The wire handle of a small plug-in module needs something for the finger that also keeps the handle from falling open. It goes on a straight of 0.8 mm wire, 11.5 mm long between bends. Parked, the wire's centre is 1.05 mm above the housing's top and 1.10 mm from the edge of a raised metal crest. When the handle swings, that centre passes 0.75 mm from the crest's highest corner, and the part should squeeze past there with a light snap, thousands of times if need be. Fingers pull on it with 12.5 N, indoors, at 0 to 70 °C, and 500,000 are needed each year.

The radius has a narrow window: more than 0.75 mm to catch on the crest, less than 1.05 to rest clear of the housing. I take 1.0, a sleeve 2.0 mm in diameter. It overlaps the crest by 0.25 in passing, and rests 0.05 above the housing and 0.1 behind the crest.

The sleeve has to give by that 0.25, since wire and crest are both metal. A thermoplastic elastomer with a wall of 0.6 mm can, and it is kinder to a finger than bare wire. The snap force and the wear still need a test.

It is moulded straight onto the wire, which saves threading it on and gluing it. The mould parts through the axis. A length of 11.0 leaves 0.25 mm of bare straight wire at each end, where the mould's halves can shut. The outer edges are rounded by 0.2.

The model, in CadQuery:

```python
"""Grip."""

import cadquery as cq

WIRE_D = 0.8
GRIP_D, GRIP_L, GRIP_R = 2.0, 11.0, 0.2  # a wall of 0.6

result = (
    cq.Workplane("XZ")
    .circle(GRIP_D / 2)
    .extrude(GRIP_L / 2, both=True)
    .faces("<Y or >Y")
    .edges()
    .fillet(GRIP_R)
    .cut(cq.Workplane("XZ").circle(WIRE_D / 2).extrude(GRIP_L, both=True))
)
```
